A small outrunner motor turns a propeller at up to 12,000 rpm, and this shaft guides its rotor and centres the propeller. With the motor base's underside as zero and up positive, two 3 mm bore ball bearings lie at 0 to 3 and 10.5 to 13.5 mm and must slide on by hand; a spring washer fills 13.5 to 14, and the rotor's 2.38 mm bore runs from 14 to 17.6. Below zero come a 0.3 mm shim and a DIN 6799 clip of size 2.3, 0.6 thick. The propeller's hub has a 60° conical seat, 2.4 mm across at 18.1, pressed down with 12 N, and is closed above 19.2. Thrust reaches 3.3 N upward; 100,000 a year.

Running true matters most, because any offset between the bearings and the cone shakes the craft. I turn the shaft from 420 stainless, which can be hardened, and grind the journal and the cone in one set-up.

The journal is 2.99 mm, so both inner rings slide on and the spring washer can load them. At 14 mm it steps down to a 2.4 mm neck: the step sets the rotor's height, and the neck is 0.02 mm over the rotor's bore for a press fit.

The neck ends in a 60° cone from 18.1 to 18.9 mm, down to 1.5 mm across. A cone centres a plastic hub without play, whatever its shrinkage, and this one stops below the hub's closed top. At the lower end a groove 0.65 mm wide takes the clip, which carries the thrust into the lower bearing.

The part in CadQuery (millimetres):

```python
"""Short shaft. Heights are given from the floor under the craft: the motor base's underside, the brief's zero, lies at SEAT_Z."""

import math
import cadquery as cq

SEAT_Z = 42
SHAFT_D, SHAFT_NECK, SHAFT_Z0, CLIP_GROOVE, CLIP_T, SHIM_T = 3, 2.4, 40, 2.3, 0.6, 0.3
CONE_Z, CONE_ANGLE, SHAFT_TIP = 60.1, 30, 1.5  # the neck ends in a ground cone, which centres the propeller: its foot, half angle and small end
WAVE_GAP = 0.5  # a crest-to-crest wave washer of three turns, 0.9 free and 0.27 solid, takes up 0.2 each way and loads the bearings with 3 N
JOURNAL_D = SHAFT_D - 0.01  # the shaft slides through both inner rings by hand, so the wave washer can load them
BASE_TOP = 55.5


def tan(degrees):
    return math.tan(math.radians(degrees))


THRUST_Z = BASE_TOP + WAVE_GAP
GROOVE_Z = (SEAT_Z - SHIM_T - CLIP_T, SEAT_Z - SHIM_T + 0.05)
CONE_TOP = CONE_Z + (SHAFT_NECK - SHAFT_TIP) / 2 / tan(CONE_ANGLE)
SHORT_SHAFT = CONE_TOP
top = SHORT_SHAFT

r, neck, tip = JOURNAL_D / 2, SHAFT_NECK / 2, SHAFT_TIP / 2
key_pin = [(tip, top - 0.2), (tip - 0.2, top)] if top > CONE_TOP else []
profile = [(0, SHAFT_Z0), (r - 0.3, SHAFT_Z0), (r, SHAFT_Z0 + 0.3), (r, GROOVE_Z[0]), (CLIP_GROOVE / 2, GROOVE_Z[0]), (CLIP_GROOVE / 2, GROOVE_Z[1]),
           (r, GROOVE_Z[1]), (r, THRUST_Z), (neck, THRUST_Z), (neck, CONE_Z), (tip, CONE_TOP), *key_pin, (0, top)]

result = cq.Workplane("XZ").polyline(profile).close().revolve(360, (0, 0), (0, 1))
```
